On one leg of a drone, a 20 mm tube that leans 20° from upright with its foot outward, two whip antennas of the control receiver have to hang free. The seats of their SMA jacks sit 40 mm inboard of the tube's axis, measured level at their own height, and 22 mm apart fore and aft; one whip, 112 mm long, leans 3° outward from the vertical and the other, 88 mm long, leans 11°. They weigh 9 g and 6 g, their coax leaves upward, the leg takes hard landings in salt air, and the tube may not be drilled for this; 100 pieces a year.

Three axes at three different angles would mean several set-ups on a mill. Printed in PA12 they cost nothing extra, and the antennas weigh only 15 g together.

A ring of 25 mm outside and 20 mm long follows the leaning tube with 0.2 mm of play, and one M3 screw across a slit lug grips it, so the tube stays undrilled. Two ribs, one above the other, reach inboard to an upright block of 10 x 36 x 18 mm. Two bars apart in height resist the whips' swinging better than one of the same section. In a 10 mm block the jack hole that leans 11° would break out and the other would leave under 1 mm of wall, so each has its own boss of 9.6 mm diameter running right through. That keeps 1.6 mm of wall round the 6.4 mm hole, which is open at the top for the coax. With its front thread left clear below the boss for the whip's nut, the jack is bonded by its tail into the hole's lower end, as the boss is too long for a jack's own nut. Above it the hole would hold salt water, so it is filled with sealant round the coax.

The part in CadQuery (millimetres):

```python
"""Radio clamp. Upright, x outward, with the origin on the leg tube's axis, 11 mm above the jacks' seats."""

import math
import cadquery as cq

CLEAR = {2.5: 2.9, 3: 3.4, 4: 4.5}  # clearance holes
SMA_HOLE = 6.4
LEG_LEAN = 20
LEG_D = 20
RADIO_RING = (25, 20)
RADIO_REACH = 36
RADIO_BLOCK = (10, 36, 18)
RADIO_WHIPS = [(-11, 3), (11, 11)]  # y and outward lean of the two whips
WHIP_BOSS = (9.6, 22)  # it walls each leaning hole all the way through the block


def whip_seats():
    """Where the two whips leave the radio clamp; z points along each whip."""
    return [
        cq.Plane(
            origin=(-RADIO_REACH, y, -RADIO_BLOCK[2] / 2 - 2),
            xDir=(0, 1, 0),
            normal=(math.sin(math.radians(lean)), 0, -math.cos(math.radians(lean))),
        )
        for y, lean in RADIO_WHIPS
    ]


strut = cq.Plane.XY().rotated((0, -LEG_LEAN, 0))

clamp = (
    cq.Workplane(strut)
    .circle(RADIO_RING[0] / 2)
    .extrude(RADIO_RING[1] / 2, both=True)
    .union(cq.Workplane(strut).center(0, 16).box(10, 11, 10))
    .union(cq.Workplane("XY").box(*RADIO_BLOCK).translate((-RADIO_REACH, 0, 0)))
)
for place in [(-RADIO_REACH / 2 - 4, 0, 4.5), (-RADIO_REACH / 2 - 2, 0, -6.5)]:
    clamp = clamp.union(cq.Workplane("XY").box(RADIO_REACH - 12, 10, 4).translate(place))

for seat in whip_seats():
    clamp = clamp.union(cq.Workplane(seat).circle(WHIP_BOSS[0] / 2).extrude(-WHIP_BOSS[1]))
for seat in whip_seats():
    clamp = clamp.cut(cq.Workplane(seat).circle(SMA_HOLE / 2).extrude(-(RADIO_BLOCK[2] + 6)))

leg = cq.Workplane(strut).circle(LEG_D / 2 + 0.1).extrude(2 * RADIO_RING[1], both=True)
slit = cq.Workplane(strut).center(0, 16).box(1.5, 16, RADIO_RING[1] + 2)
bolt = (
    cq.Workplane(cq.Plane(origin=(0, 17, 0), xDir=(0, 1, 0), normal=strut.xDir))
    .circle(CLEAR[3] / 2)
    .extrude(6, both=True)
)

result = clamp.cut(leg).cut(slit).cut(bolt)
```
